A 31 kg air conditioner hangs in a cabinet door by strips round its case, and this one runs up each 745 mm side wall. Heights are from the wall's middle and depths from the unit's cabinet-side face: M4 threads in the wall at ±115 and ±345, 26 deep; M6 door bolts at 0, ±105.5, ±219.5 and ±316.5, 12.5 mm outside the wall; 3 mm foam from 34.5 deep, with the door's face pressing on it over a land that begins 4 mm outside the wall and is 20 wide. Top and bottom strips lie across its ends at ±372.5, each with a flat leg 17 to 34.5 deep that overhangs the wall by 20 mm and has an 8 x 4 mm slot there, centred 26 deep and 10.5 mm outside the wall, and these joints are sealed against weather with sealant; in transit a 5 g jolt loads each of the unit's 24 bolts with 31 x 5 x 9.81 / 24 = 63 N if they share evenly, and the yearly need is 6,000.

The corners shape this strip. A plain angle would meet the top and bottom strips with a bare 1.5 mm edge, which gives sealant little to hold. Its ends are therefore folded into tabs, 17.5 mm deep, that lie flat under the neighbours' overhanging legs. The strip is 745 mm long over the tabs, flush with the case.

It is punched and folded from 1.5 mm galvanised steel, then powder coated. One leg lies on the wall; the other stands out 20 mm and covers 16 mm of the land. With 20 mm of width working at each bolt, the heel sees 63 x 11 x 6 / (20 x 1.5²) = 92 MPa, about a third of soft steel's tensile strength.

Seven slots, 6.5 wide and 10 long across the strip, allow ±2 mm in the place of the door's bolt column. Four holes for the M4 screws are countersunk in a jig after folding, because they lie close to the bend. Each tab has a 4.1 mm hole and a chamfered corner.

CAD program (FreeCAD, mm):

```python
"""Side flange, drawn lying down: x runs along the wall's height from its middle,
y is the depth from the unit's cabinet-side face, and z points out of the wall."""

import math

import FreeCAD as App
import Part
from FreeCAD import Vector

HEIGHT = 745
HEAVY = 1.5  # every bend has an inside radius of one thickness
RIVET_HOLE = 4.1
FLANGE = 20
FLANGE_SINK = (5.2, 7.2)
FLANGE_EDGE, FLANGE_SCREW_Y, FLANGE_FACE = 17, 26, 33
FLANGE_BACK = FLANGE_FACE + HEAVY
SLOT, SLOT_OFFSET = (10, 6.5), 12.5
SIDE_SLOTS, SIDE_SCREWS = (-316.5, -219.5, -105.5, 0, 105.5, 219.5, 316.5), (-345, -115, 115, 345)
LEG_CHAMFER = 6
CORNER_HOLE = 10.5
RIGHT = Vector(1, 0, 0)
OUTDOORS = Vector(0, 1, 0)


def rounded_block(low, high, middles, radius):
    """A box between two corners, with the edges at the given midpoints rounded."""
    size = high - low
    block = Part.makeBox(size.x, size.y, size.z, low)
    edges = [e for e in block.Edges if any((e.CenterOfMass - m).Length < 0.001 for m in middles)]
    return block.makeFillet(radius, edges)


def countersink(x, y, z, d, mouth, angle=90):
    """A cutter for a countersunk hole, its mouth at the given point."""
    depth = (mouth - d) / 2 / math.tan(math.radians(angle / 2))
    cone = Part.makeCone(d / 2, mouth / 2, depth, Vector(x, y, z - depth))
    return cone.fuse(Part.makeCylinder(d / 2, 2 - depth, Vector(x, y, z - 2)))


def door_slot(x):
    """Slot for the door's M6 bolts."""
    length, width = SLOT
    r, s = width / 2, (length - width) / 2
    y, low, high = FLANGE_FACE, SLOT_OFFSET - s, SLOT_OFFSET + s
    a, b = Vector(x + r, y, low), Vector(x + r, y, high)
    c, d = Vector(x - r, y, high), Vector(x - r, y, low)
    outline = Part.Wire([
        Part.LineSegment(a, b).toShape(),
        Part.Arc(b, Vector(x, y, high + r), c).toShape(),
        Part.LineSegment(c, d).toShape(),
        Part.Arc(d, Vector(x, y, low - r), a).toShape(),
    ])
    return Part.Face(outline).extrude(OUTDOORS * HEAVY)


half, bend = HEIGHT / 2, 2 * HEAVY

# back wall with a leg at each end
middle = (bend + FLANGE) / 2
outside = rounded_block(
    Vector(-half, FLANGE_EDGE, bend),
    Vector(half, FLANGE_BACK, FLANGE),
    [Vector(s * half, FLANGE_BACK, middle) for s in (-1, 1)],
    bend,
)
inside = rounded_block(
    Vector(HEAVY - half, FLANGE_EDGE, bend),
    Vector(half - HEAVY, FLANGE_FACE, FLANGE),
    [Vector(s * (half - HEAVY), FLANGE_FACE, middle) for s in (-1, 1)],
    HEAVY,
)
legs = outside.cut(inside)
leg_corners = [
    e for e in legs.Edges
    if abs(e.CenterOfMass.y - FLANGE_EDGE) < 0.001 and abs(e.CenterOfMass.z - FLANGE) < 0.001
]
legs = legs.makeChamfer(LEG_CHAMFER - 1, leg_corners)

# flange angle along the whole strip
outside = rounded_block(
    Vector(bend - half, FLANGE_EDGE, 0),
    Vector(half - bend, FLANGE_BACK, FLANGE),
    [Vector(0, FLANGE_BACK, 0)],
    bend,
)
inside = rounded_block(
    Vector(bend - half, FLANGE_EDGE, HEAVY),
    Vector(half - bend, FLANGE_FACE, FLANGE),
    [Vector(0, FLANGE_FACE, HEAVY)],
    HEAVY,
)
angle = outside.cut(inside)

strip = legs.fuse(angle).removeSplitter()

cutters = [door_slot(x) for x in SIDE_SLOTS]
cutters += [
    Part.makeCylinder(RIVET_HOLE / 2, 3, Vector(s * half, FLANGE_SCREW_Y, CORNER_HOLE), RIGHT * -s)
    for s in (-1, 1)
]
cutters += [countersink(x, FLANGE_SCREW_Y, HEAVY, *FLANGE_SINK) for x in SIDE_SCREWS]
for cutter in cutters:
    strip = strip.cut(cutter)

result = strip.removeSplitter()
Part.show(result)
```
